Dirt and air pass from the robot's floating cleaning head into its removable bin. The joint between them must stay tight while the head bobs.

On the bin side is a door leaf 2.2 mm thick. Measured from its mid-plane, the head's flat flange lies 4 mm ahead with the bin home, and 1.2 mm further when the bin sits back on its catch. Seen from the front, with y to the right from the robot's middle and z up from the floor, the passage to keep free is y -68.3 to 36.8, z 24.5 to 44.3. The flange covers y -73.5 to 42, z 12 to 52. The spout's mouth in it covers y -68 to 36.5, z 25 to 38.5. Both move up by 7.5 mm and down by 2.5 mm. They hang on swinging links, so at both ends of that travel they also stand 0.3 mm further ahead of the door.

Suction is up to 600 Pa. The seal should push on the head with less than 3 N, or the head stops following the floor. It meets dust and grit daily, 500,000 robots a year.

Foam squeezed between door and flange would drag on the head and wear, so I use a thin lip that wipes the flange. Soft EPDM, pressed in a mould, stands the grit and the bending.

The seal is a frame 1 mm thick, glued into the door's opening. Ahead of the leaf it flares outward by 3 mm, thins to 0.84 mm and ends 5.7 mm from the mid-plane. The flange folds it back by 1.7 mm with the bin home, and still by 0.5 mm with the bin on its catch. At the ends of the head's travel only 0.2 mm of that is left. The mouldings can vary by as much, so whether the lip stays on the flange there is to be tested. Because it flares outward, the air outside presses it onto the flange when the fan runs.

At its end the lip spans z 20.5 to 48.3. The flange's lower edge rises to 19.5 and its upper edge sinks to 49.5, so it covers the lip as moulded. Folded back, the lip can spread by up to 1.7 mm and overhang these edges slightly, and also those at the sides, which lie 1.2 mm beyond the lip. This is to be tested. I estimate 2 N at most on the head, to be tested.

CAD program (build123d, mm):

```python
"""Spout seal. The program's x is the brief's y, its y is the height above the floor, and its z points forward from the door leaf's mid-plane."""

from build123d import *

THIN = 2.0  # the spout's wall
SPOUT = (-74.5, -70, 38.5)
SEAL_T, SEAL_FLARE, SEAL_REACH = 1, 3, 5.7  # a soft lip in the dirt door, meant to stay on the flange over the play of the bin's catch
INLET_Z = (24.5, 44.3)  # the bin's sill lies just below the spout's floor
DIRT_DOOR_T = 2.2


def rect(x0, x1, y0, y1, r=0, rear=0):
    """r rounds the corners; rear, if given, those at the lower x."""
    with BuildSketch() as outline:
        with Locations(((x0 + x1) / 2, (y0 + y1) / 2)):
            Rectangle(abs(x1 - x0), abs(y1 - y0))
        if rear or r:
            fillet(outline.vertices().group_by(Axis.X)[0], rear or r)
        if r:
            fillet(outline.vertices().group_by(Axis.X)[-1], r)
    return outline.sketch


def blend(*levels, ruled=True):
    """A loft through (outline, z) pairs."""
    return Solid.make_loft([o.face().outer_wire().moved(Pos(0, 0, z)) for o, z in levels], ruled=ruled)


def cut(*solids):
    add(list(solids), mode=Mode.SUBTRACT)


def inlet_outline(grow):
    """In the brief's y and z: the bin's inlet, inside its seal."""
    _, right, left = SPOUT
    return rect(right + THIN - 0.3 - grow, left - THIN + 0.3 + grow, INLET_Z[0] - grow, INLET_Z[1] + grow, 1 + grow)


def seal_funnel(grow):
    h = DIRT_DOOR_T / 2
    return blend((inlet_outline(grow), -h), (inlet_outline(grow), h), (inlet_outline(grow + SEAL_FLARE), SEAL_REACH))


with BuildPart() as seal:
    add(seal_funnel(SEAL_T))
    cut(seal_funnel(0))

result = seal.part
```
